- Bridge over a mower's cutter carriage. It holds the tops of two guide rods, the lift screw's upper journal and the lift motor, and it is the carriage's upper stop.
- Datum: cutter axis, y rearward, z up from four screw seats at (±84, 20) and (±84, 78).
- Rods: 8 mm, at (±52, 30), tops at z = 70.5. The nylon carriage swells, so the right rod must be free sideways.
- Carriage: 127 mm wide; its sleeves, round the rods, stop at z = 66.
- Screw: 5 mm journal at (0, 57), with its top at z = 77.5; the 8 mm thread below it ends at z = 65.7. Its gear's underside is at z = 71.
- Motor: 22 mm, hanging at (0, 83), 10 mm pilot, screws at x = ±14.
- Sensor board: underside at z = 72, screws at (-54, 46) and (-54, 64).
- Ceiling at z = 81.5 from y = 10 rearward, falling forward to 76.5 at y = -12. A rib over the screw and motor reaches down to z = 78.
- Stalled against the stop, the lift pushes up with 230 N. Stalled at the bottom, it pushes the screw up as hard.
- Dry, warm housing; 6,000 a year.

Everything that must line up at the top of the lift goes into one moulding, so the 26 mm between screw and motor, on which the gears depend, comes from a single tool.

The frame is a tunnel with 3 mm walls and feet on the four seats. Its walls clear the carriage by about 9 mm a side and slope, so the core draws out downward.

The left rod sits in an 8.06 mm bore. The right one sits in a slot 9.2 mm long, which holds it fore and aft but lets it shift 0.6 mm either way. Both holes are closed on top, so the rods can't climb out.

At the stop each rod's surround takes 115 N, 19 mm from the wall. At mid-span 47 mm of the 3 mm plate is left beside its openings: 115 × 19 / 70 mm³ = 31 MPa, which suits PA6-GF30. Stalled at the bottom, the lift thrusts the screw up instead. With its thread ending at z = 65.7, the screw would meet the plate at mid-span after 0.3 mm, before the ceiling's rib stops its top after 0.5 mm. The plate alone would then see 115 × 71 / 70 mm³ = 117 MPa, which is too much. The screw's designer is therefore asked to end the thread at z = 60. The rib then takes this thrust, and the ceiling can give 5.5 mm under it before the thread reaches the plate. The lift nut's top climbs only to z = 49, so it loses no thread. A boss under the gear lengthens the journal's bearing to 4 mm, and two more carry the sensor board.

The model, in FreeCAD:

```python
"""Lift frame. A bridge over the carriage: it holds the guide rods' tops, the screw's upper bearing and the lift motor. Here z counts from the floor under the mower, so the screw seats lie at 139."""

import math
import FreeCAD as App
import Part
from FreeCAD import Vector

WALL = 3
SIDES = (1, -1)
CLEAR_4 = 4.3
PILOT_3 = 2.4
BOSS_3 = 6.4
ROD = 8
CUP_R = 42
GUIDES = [(s * 52, 30) for s in SIDES]  # halfway between the load and the screw, so the sleeves can't jam
FRAME_Z, FRAME_X, FRAME_FOOT, FRAME_SCREWS = 205, 71, 139, [(s * 84, y) for y in (20, 78) for s in SIDES]
SCREW_Y = 57
MODULE = 1
PINION_TEETH = 17
GEAR_TEETH = 35
GEAR_Z = 210
PINION_Y = SCREW_Y + MODULE * (PINION_TEETH + GEAR_TEETH) / 2
LIFT_MOTOR_SCREWS = [(s * 14, PINION_Y) for s in SIDES]
HEIGHT_SCREWS = [(-54, 46), (-54, 64)]


def mirrored(half):
    return [*half, *[(-x, *rest) for x, *rest in half[::-1]]]


def outline(w, h, r, x, y, z):
    """A rounded rectangle, centred on (x, y)."""
    a, b = w / 2 - r, h / 2 - r
    centres = [(a, b), (-a, b), (-a, -b), (a, -b)]
    arcs = [Part.makeCircle(r, Vector(x + cx, y + cy, z), Vector(0, 0, 1), 90 * k, 90 * k + 90)
            for k, (cx, cy) in enumerate(centres)]
    edges = []
    for k, arc in enumerate(arcs):
        following = arcs[(k + 1) % 4]
        edges += [arc, Part.LineSegment(arc.Vertexes[-1].Point, following.Vertexes[0].Point).toShape()]
    return Part.Wire(edges)


def stepped(w, h, r, x, y, levels):
    """A solid of one outline that stands grow outside it at each of the levels (z, grow)."""
    wires = [outline(w + 2 * grow, h + 2 * grow, r + grow, x, y, z) for z, grow in levels]
    return Part.makeLoft(wires, True, True)


def ahead(corners, y0, y1):
    """A front outline (x, z, radius), drawn from y0 to y1."""
    points = [Vector(x, y0, z) for x, z, _ in corners]
    solid = Part.Face(Part.makePolygon(points + points[:1])).extrude(Vector(0, y1 - y0, 0))
    for radius in sorted({r for _, _, r in corners if r}):
        middles = [Vector(x, (y0 + y1) / 2, z) for x, z, r in corners if r == radius]
        edges = [e for e in solid.Edges if any((e.CenterOfMass - m).Length < 0.01 for m in middles)]
        solid = solid.makeFillet(radius, edges)
    return solid


def peg(d, z0, z1):
    """A round peg, d across."""
    return Part.makeCylinder(d / 2, z1 - z0, Vector(0, 0, z0))


def boss(d, root, tip):
    """A moulded boss, d across at its tip."""
    h = abs(tip - root)
    return Part.makeCone(d / 2 + h * math.tan(math.radians(0.6)), d / 2, h, Vector(0, 0, root), Vector(0, 0, tip - root))


def pilot(d, mouth, end):
    """A cored hole, d across at half its depth."""
    h = abs(end - mouth)
    taper = h / 2 * math.tan(math.radians(0.55))
    return Part.makeCone(d / 2 + taper, d / 2 - taper, h, Vector(0, 0, mouth), Vector(0, 0, end - mouth))


def each(places, *solids):
    """Copies of the solids at each of the places (x, y)."""
    return [solid.translated(Vector(x, y, 0)) for x, y in places for solid in solids]


JOURNAL = 5


def frame_tunnel():
    return ahead(mirrored([(FRAME_X + 3.4, FRAME_FOOT - 1, 0), (FRAME_X, FRAME_Z, 2)]), -60, 160)


top, back = FRAME_Z + WALL, PINION_Y + 19
half = [(FRAME_X + 21, FRAME_FOOT, 0), (FRAME_X + 21, FRAME_FOOT + WALL, 0), (FRAME_X + 6.3, FRAME_FOOT + WALL, 1.5), (FRAME_X + WALL, top, 5)]
frame = ahead(mirrored(half), -20, back + 10)
frame = frame.cut(frame_tunnel())
frame = frame.common(stepped(2 * FRAME_X + 44, back + 12, 4, 0, back / 2 - 6, [(FRAME_FOOT - 1, 0.7), (top + 1, 0)]))

bosses = each(GUIDES, boss(13.4, top, top + 4))
bosses += each(HEIGHT_SCREWS, boss(BOSS_3, top, top + 3), boss(BOSS_3, FRAME_Z, FRAME_Z - 2.5))
bosses += each([(0, SCREW_Y)], peg(11, top, GEAR_Z - 1))
frame = frame.fuse(bosses).removeSplitter()

holes = [peg(2 * CUP_R - 4, FRAME_Z, top)]
holes += each([(0, SCREW_Y)], peg(JOURNAL + 0.2, FRAME_Z, GEAR_Z))
holes += each([(0, PINION_Y)], peg(10.1, FRAME_Z, top))
holes += each(
    GUIDES[:1],
    Part.makeCone(ROD / 2 + 0.5, ROD / 2 + 0.03, 0.5, Vector(0, 0, FRAME_Z)),
    peg(ROD + 0.06, FRAME_Z + 0.5, top + 2),
)
holes.append(stepped(ROD + 1.2, ROD + 0.06, ROD / 2, *GUIDES[1], [(FRAME_Z, 0.5), (FRAME_Z + 0.5, 0), (top + 2, 0)]))  # a slot takes up the mouldings' scatter
holes += each(LIFT_MOTOR_SCREWS, peg(3.4, FRAME_Z, top))
holes += each(HEIGHT_SCREWS, pilot(PILOT_3, top + 3, FRAME_Z - 2.5))
holes += each(FRAME_SCREWS, peg(CLEAR_4, FRAME_FOOT, FRAME_FOOT + WALL))
for hole in holes:
    frame = frame.cut(hole)

result = frame.removeSplitter()
Part.show(result)
```
